A coating machine's ground steel bed stands on six welded posts. This part joins one post to the bed.

- The post is a 40 x 40 x 3 mm mild steel tube, upright; its axis is the datum.
- The bed has two holes for M8 screws, 38 mm to one side of the axis and 14 mm either way of the middle. The screws come from above and reach 10 mm below the bed's underside.
- The space under these holes, beside the post, is free.
- All six places must lie in one plane after the frame is welded, or the screws will bend the bed.
- Load: up to 500 N downward, at worst at the screws.
- Dry interior, with some solvent vapour.
- 360 a year.

The screws lie 18 mm outside the tube's wall, so the part is a plate that overhangs the post on one side. S235 welds readily to the tube.

The finished plate is 80 x 50 x 10 mm. It stands 5 mm past the tube on two sides and 4 mm at the back, which leaves a ledge for the weld. On the fourth side it runs 56 mm from the axis, 18 mm beyond the screw holes.

Both M8 threads go right through. The screws reach 10 mm down, so they use the full thickness. With 500 N at the holes, bending at the tube's wall is 500 x 18 / (50 x 10² / 6) = 11 MPa.

Welding pulls the posts out of line, so a plate finished beforehand would not stay level. Each is cut from thicker stock. After welding and stress relief, all six are milled to one height in a single set-up and then tapped.

The part in build123d (millimetres):

```python
"""Post pad."""

import math
from dataclasses import dataclass
from functools import cache
from build123d import *

RIGHT = Vector(1, 0, 0)
BACK = Vector(0, 1, 0)
UP, DOWN = Vector(0, 0, 1), Vector(0, 0, -1)
CUT = Mode.SUBTRACT
CAP = "ISO4762"
BUTTON = "ISO7380"
SUNK = "ISO10642"
PITCH = {2.5: 0.45, 3: 0.5, 4: 0.7, 5: 0.8, 6: 1, 8: 1.25, 10: 1.5, 16: 2}
CAP_HEAD = {2.5: (4.5, 2), 3: (5.5, 2.5), 4: (7, 3), 5: (8.5, 4), 6: (10, 5), 8: (13, 6)}  # across, key
BUTTON_HEAD = {3: (5.7, 2), 4: (7.6, 2.5), 5: (9.5, 3)}
FOOT_X = 215
FOOT_YS = (-355, 300)
BED_TOP, BED_T = 255, 20
BED_UNDER = BED_TOP - BED_T
PAD_IN, PAD_OUT, PAD_W, PAD_T, PAD_HOLE, PAD_HOLE_PITCH = 56, 24, 50, 10, 38, 28
POSTS = [(-FOOT_X, -103), (-FOOT_X, 77), (FOOT_X, -240), (FOOT_X, 190), (86, FOOT_YS[0]), (95, FOOT_YS[1])]  # x, y of the six posts' axes in the machine
PAD_TURNS = (180, 180, 0, 0, -90, 0)


def about(middle, size):
    """The two ends of a size that is centred on middle."""
    return middle - size / 2, middle + size / 2


def polar(radius, angle):
    return radius * math.cos(math.radians(angle)), radius * math.sin(math.radians(angle))


def circle_of(diameter, angles=(45, 135, 225, 315)):
    return [polar(diameter / 2, a) for a in angles]


def facing(point, way, across=None):
    """A place whose z axis points along way."""
    return Plane(origin=point, z_dir=way, x_dir=across or (BACK if abs(way.X) > 0.5 else RIGHT)).location


def boss(points, way, diameter, length, mode=Mode.ADD):
    with Locations(*[facing(p, way) for p in points]):
        Cylinder(diameter / 2, length, align=(Align.CENTER, Align.CENTER, Align.MIN), mode=mode)


def bore(points, way, diameter, depth):
    boss(points, way, diameter, depth, CUT)


def outline(*corners):
    """A sketch through corners (u, v), rounded where a radius follows."""
    with BuildSketch(mode=Mode.PRIVATE) as shape:
        Polygon(*[c[:2] for c in corners], align=None)
        for u, v, radius in (c for c in corners if len(c) == 3):
            fillet(shape.vertices().sort_by_distance((u, v, 0))[0], radius)
    return shape.sketch


def window(u, v, radius):
    return outline((u[0], v[0], radius), (u[1], v[0], radius), (u[1], v[1], radius), (u[0], v[1], radius))


def hexagon(flats):
    return outline(*circle_of(flats / math.cos(math.radians(30)), range(0, 360, 60)))


def prism(sketch, axis, span, mode=Mode.ADD):
    """Extrudes a sketch along "X" (drawn in y, z), "Y" (x, z) or "Z" (x, y)."""
    plane, way = {"X": (Plane.YZ, RIGHT), "Y": (Plane.XZ, BACK), "Z": (Plane.XY, UP)}[axis]
    extrude(Pos(way * min(span)) * (plane * sketch), amount=abs(span[1] - span[0]), dir=way, mode=mode)


def turned(*corners, mode=Mode.ADD):
    """Revolves corners (radius, z) about z."""
    revolve(Plane.XZ * outline(*corners), Axis.Z, mode=mode)


@dataclass
class Screws:
    """Like screws that do one job: the way their shanks point, and the seats of their heads in the machine."""
    name: str
    standard: str
    d: float
    length: float
    way: Vector
    seats: list

    def seen_from(self, at):
        """Seats and way in the coordinates of the piece that lies at this place."""
        plane = Plane(at)
        return [plane.to_local_coords(Vector(p)) for p in self.seats], plane.to_local_coords(plane.origin + self.way)

    def copies(self):
        return [facing(p, -self.way) * make_screw(self.standard, self.d, self.length) for p in self.seats]

    @property
    def names(self):
        return [f"{self.name}-{k + 1}" for k in range(len(self.seats))]


def tapped_holes(at, *sets, past=3):
    """Threads that run so many pitches past the screws' tips."""
    for screws in sets:
        bore(*screws.seen_from(at), screws.d, screws.length + past * PITCH[screws.d])


AT_PADS = [Pos(x, y, BED_UNDER) * Rot(Z=turn) for (x, y), turn in zip(POSTS, PAD_TURNS)]
BED_SCREWS = Screws("Bed screw", CAP, 8, 20, DOWN, [(at * Pos(-PAD_HOLE, y, 10)).position for at in AT_PADS for y in about(0, PAD_HOLE_PITCH)])


@cache
def make_screw(standard, d, length):
    r, lead = d / 2, min(0.12 * d, 0.6)
    shank = [(0, -length), (r - lead, -length), (r, lead - length)]
    with BuildPart() as screw:
        if standard == CAP:
            (head, key), top = CAP_HEAD[d], d
            turned(*shank, (r, 0), (head / 2, 0), (head / 2, 0.9 * top), (0.45 * head, top), (0, top))
        elif standard == BUTTON:
            (head, key), top = BUTTON_HEAD[d], 0.55 * d
            with BuildSketch(Plane.XZ):
                with BuildLine():
                    Polyline((0.62 * key, top), (0, top), *shank, (r, 0), (head / 2, 0), (head / 2, 0.15 * top))
                    RadiusArc((0.62 * key, top), (head / 2, 0.15 * top), 0.55 * head)
                make_face()
            revolve(axis=Axis.Z)
        elif standard == SUNK:
            key, top = BUTTON_HEAD[d][1], 0
            turned(*shank, (r, -0.62 * d), (1.12 * d, 0), (0, 0))
        else:
            key, top = d / 2, 0
            turned(*shank, (r, 0), (0, 0))
        prism(hexagon(key), "Z", (top - d * (0.55 if standard == CAP else 0.35), top), CUT)
    return screw.part


@cache
def make_post_pad():
    with BuildPart() as pad:
        prism(window((-PAD_IN, PAD_OUT), about(0, PAD_W), 4), "Z", (-PAD_T, 0))
        tapped_holes(AT_PADS[2], BED_SCREWS)
    return pad.part


result = make_post_pad()
```
